Two reed valves of a vacuum pump blow gas and oil upward inside the oil case. Something must keep the spray out of the exhaust opening above them.

Datum: midway between the reeds on the flat top they sit on; x along the pump, y across, z up, mm.

- Outlet holes, 8 across, at (±24, 20). Reeds, stops and screws cover y -21 to 27 and stand 6 high.
- Exhaust opening overhead at about (14, 45).
- M4 threads, 8.5 deep, at (±24, -32); they are tightened from above.
- Oil stands at z 9 and reaches about 80 °C at the valves.
- Free room: x ±70, y -60 to 65, z up to 35.
- Gas must still get out freely.
- 30 a year.

A roof on one leg does this: the spray strikes it and drops back, while the gas turns round its edges. It is 1 mm mild steel, cut by laser and folded twice into a Z, and left bare; the oil keeps rust off.

The foot points away from the roof, so a key reaches both screws from straight above. Its riser stands at y -23, clear of the reeds' ends at -21.

The roof's underside is at z 25, about 16 above the oil and 19 above the valve parts, which leaves the gas a wide way out. It reaches to y 60, past the exhaust opening's middle at 45, and is 88 long, so it overhangs each outlet's centre by 20. No straight path leads from an outlet to the exhaust.

Two 4.5 mm holes take the M4 screws. The part carries only its own weight, so it needs no ribs.

CAD program (CadQuery, mm):

```python
"""Oil baffle. A roof over the two reeds, which keeps their spray out of the exhaust."""

import cadquery as cq

SIDES = (-1, 1)
CLEAR = {3: 3.4, 4: 4.5, 5: 5.5, 6: 6.6, 8: 9, 10: 11}
MIDDLE_T = 24
SECOND_L = 24
BAFFLE_L, BAFFLE_H, BAFFLE_T, BAFFLE_SCREW = 88, 26, 1, -32
BAFFLE_FOOT, BAFFLE_RISER, BAFFLE_EDGE = -40, -23, 60  # across the pump


def pair_of(pitch):
    return [(side * pitch / 2, 0) for side in SIDES]


def bend(y, z):
    """Selects the edge along the baffle at a corner of its section."""
    return cq.selectors.NearestToPointSelector((0, y, z))


BAFFLE_PITCH = MIDDLE_T + SECOND_L

# A sheet bent square twice, at a radius of its thickness
baffle = (
    cq.Workplane("YZ")
    .polyline([
        (BAFFLE_FOOT, 0),
        (BAFFLE_RISER, 0),
        (BAFFLE_RISER, BAFFLE_H - BAFFLE_T),
        (BAFFLE_EDGE, BAFFLE_H - BAFFLE_T),
        (BAFFLE_EDGE, BAFFLE_H),
        (BAFFLE_RISER - BAFFLE_T, BAFFLE_H),
        (BAFFLE_RISER - BAFFLE_T, BAFFLE_T),
        (BAFFLE_FOOT, BAFFLE_T),
    ])
    .close()
    .extrude(BAFFLE_L / 2, both=True)
    .edges(bend(BAFFLE_RISER, BAFFLE_H - BAFFLE_T) + bend(BAFFLE_RISER - BAFFLE_T, BAFFLE_T))
    .fillet(BAFFLE_T)
    .edges(bend(BAFFLE_RISER, 0) + bend(BAFFLE_RISER - BAFFLE_T, BAFFLE_H))
    .fillet(2 * BAFFLE_T)
)

screws = (
    cq.Workplane("XY", origin=(0, BAFFLE_SCREW, 0))
    .pushPoints(pair_of(BAFFLE_PITCH))
    .circle(CLEAR[4] / 2)
    .extrude(BAFFLE_H / 2, both=True)
)

result = baffle.cut(screws)
```
